The toy cockroach needs two long feelers that tremble as its body shakes at 183 Hz, bend under a finger and spring back. They carry no load.

All positions are in mm, with x running back from the face and z up from the floor. The feelers are fixed in the neck, where a 2.4 peg stands at (7, 0) on a flat pad at z 14.2. A rigid shield comes down over the peg and stops at z 16.1, so whatever lies between is trapped. Each feeler leaves the head through an arch 1.9 wide, open below, with its top at z 16.8. The arches run forward and outward, from (5.8, ±1.2) through (0, ±2.7).

Outside the head, stay behind x -55, within y ±42 and below z 40, which is the packing tray's limit. Assembly is by hand, and left and right must not be confused. We need enough for 1,000,000 toys a year.

If the two feelers are one piece, nobody can swap left and right, and one peg holds both. So I join them in a V on a round hub, 5.4 mm across and 1.9 mm thick, which just fills the space between pad and shield. Its 2.6 mm hole slips over the peg and has a chamfer below to lead it on.

TPE, injection moulded, gives the bend and the spring-back. Each feeler is 1.5 mm thick all along, which leaves 0.2 mm on each side in its arch. It runs about 50 mm beyond the head and curves up and out to a tip at x -42.6, y ±18.8, z 35.5, inside the tray's limits. That length on so thin a rod lets a small shake at the root show at the tip. The tips are rounded, so there is no sharp end.

The mould parts along the feelers' centre line and is gated at the hub, where the mark is hidden.

The part in CadQuery (millimetres):

```python
"""Antennae. Both antennae on one hub, which is trapped in the neck."""

import cadquery as cq

PARTING = 14.2  # top of the pad on which the hub lies
PLAY, LEAD_IN = 0.2, 0.3  # the play of a peg or spigot, on its diameter
HUB_X, HUB_D, HUB_DEPTH = 7.0, 5.4, 1.9
HUB_Z = PARTING + HUB_DEPTH / 2
ANTENNA = [(5.8, -1.2, HUB_Z), (3, -1.9, 15.2), (0, -2.7, 15.6), (-6, -4.4, 17.3), (-12, -5.9, 19.3), (-18, -7.4, 21.6), (-24, -9.6, 24.6), (-30, -12.3, 27.9),
           (-36, -15.3, 31.5), (-42.6, -18.8, 35.5)]
ANTENNA_D = 1.5
PEG_D = 2.4
PEG_HOLE = PEG_D + PLAY


def lead_in(x, y, z, d, into, size=LEAD_IN):
    """The chamfer at the mouth of a hole that goes up (1) or down (-1) from z."""
    return cq.Workplane(obj=cq.Solid.makeCone(d / 2 + size, d / 2 - 0.1, size + 0.1, cq.Vector(x, y, z), cq.Vector(0, 0, into)))


path = cq.Workplane("XY").spline(ANTENNA)
antenna = (
    cq.Workplane(cq.Plane(origin=ANTENNA[0], normal=path.val().tangentAt(0)))
    .circle(ANTENNA_D / 2)
    .sweep(path)
    .faces("<X").edges().fillet(ANTENNA_D / 2 - 0.1)
)

hub = cq.Workplane("XY", origin=(HUB_X, 0, PARTING)).circle(HUB_D / 2).extrude(HUB_DEPTH)
peg_hole = cq.Workplane("XY", origin=(HUB_X, 0, PARTING)).circle(PEG_HOLE / 2).extrude(HUB_DEPTH)

antennae = (
    hub.union(antenna)
    .union(antenna.mirror("XZ"))
    .cut(peg_hole)
    .cut(lead_in(HUB_X, 0, PARTING, PEG_HOLE, 1))
)

result = antennae
```
